- This is the moving half of a pressure regulator's valve: gas and a spring shut it upward, and a diaphragm pushes it open.
- Depths are below the slack diaphragm's underside, on the common axis.
- Diaphragm: 0.1 mm steel foil, moving down 0.65 mm. The first 0.2 must leave the valve shut; the rest opens it.
- Retainer: 1.2 mm hole, from 0.65 to 1.4.
- Seat: PCTFE, 1.8 mm bore with its lower edge at 6.3, opening downward in a 140° bevel. Leave at least 1.4 mm² free through the bore.
- Spring: 6.6 mm outside, 4.8 inside, upper end at 9, pushing up with 15 N.
- Guide: 3 mm bore, mouth at 12; a purge hole starts at 19.5 and stays uncovered.
- Valve chamber: 8 mm bore.
- Clean gas at 240 bar, and vacuum. No grease, rubber or copper alloy; Ra 0.4 µm or better.
- 4,000 a year.

Opening force sizes the pin. At 240 bar the gas holds the valve shut with 2.54 mm² × 24 MPa = 61 N, and the spring adds 15 N. A 0.8 mm pin carries these 76 N at 151 MPa, and leaves 2.0 mm² free in the seat bore. Its tip stands 0.2 mm below the slack diaphragm and has a 0.1 mm radius, so that it does not cut the foil.

The 120° cone is steeper than the seat's 140° bevel. It therefore touches first at the edge of the bore, where the thrust is smallest; full pressure spreads the contact.

Below the cone, a 6 mm head takes the spring and leaves 1 mm all round for gas. A 4.6 mm pilot centres the spring, and a 2.9 mm shank runs 6 mm deep in the guide.

It is turned from 316L bar, shank first. The shank is then held in a collet while cone and pin are cut, so they run true to it. Electropolishing gives the wetted finish.

The part in FreeCAD (millimetres):

```python
"""Poppet, pin upward. Z = 0 is the shank's lower end, 18 mm below the slack diaphragm's underside.

RIM_Z (that underside), POCKET_Z, SEAT_Z and POPPET_Z (the shank's lower end) are heights above the regulator's base.
"""

import FreeCAD as App
import Part
from FreeCAD import Vector
from math import radians, tan

BREAK = 0.2
PLAY = 0.1
TAN30 = tan(radians(30))
RIM_Z = 39
POCKET_Z = 34.1
SHUT_GAP = 0.2
GUIDE_D, PILOT_D, PILOT_L = 3, 4.6, 1.5
SEAT_H = 1.6
SEAT_BORE, BEVEL_D, BEVEL_ANGLE = 1.8, 2.8, 140  # Cv about 0.09; the outlet shifts 0.25 bar for 100 bar at the inlet
BEVEL_H = (BEVEL_D - SEAT_BORE) / 2 / tan(radians(BEVEL_ANGLE / 2))
SEAT_Z = POCKET_Z - SEAT_H
PIN_D, POPPET_D, POPPET_Z, SHANK_L = 0.8, 6, 21, 9
POPPET_L = RIM_Z - SHUT_GAP - POPPET_Z
APEX = SEAT_Z + BEVEL_H + SEAT_BORE / 2 * TAN30 - POPPET_Z  # of the poppet's 120 degree cone


def turn(*outline):
    """Revolves an outline of (diameter, z) about Z."""
    points = [Vector(d / 2, 0, z) for d, z in outline]
    section = Part.Face(Part.makePolygon(points + points[:1]))
    return section.revolve(Vector(0, 0, 0), Vector(0, 0, 1), 360)


def rims(piece, *places):
    """The circular edges about Z at these (diameter, z)."""
    circles = [e for e in piece.Edges if isinstance(e.Curve, Part.Circle)]
    return [e for e in circles for d, z in places
            if abs(2 * e.Curve.Radius - d) < 1e-3 and (e.Curve.Center - Vector(0, 0, z)).Length < 1e-3]


shank, pilot_z = GUIDE_D - PLAY, SHANK_L - PILOT_L
poppet = turn((0, 0), (shank, 0), (shank, pilot_z), (PILOT_D, pilot_z), (PILOT_D, SHANK_L), (POPPET_D, SHANK_L), (POPPET_D, APEX - POPPET_D / 2 * TAN30),
              (PIN_D, APEX - PIN_D / 2 * TAN30), (PIN_D, POPPET_L), (0, POPPET_L))
poppet = poppet.makeChamfer(BREAK, rims(poppet, (shank, 0), (PILOT_D, pilot_z)))
poppet = poppet.makeFillet(BREAK / 2, rims(poppet, (PIN_D, POPPET_L)))

result = poppet
Part.show(result)
```
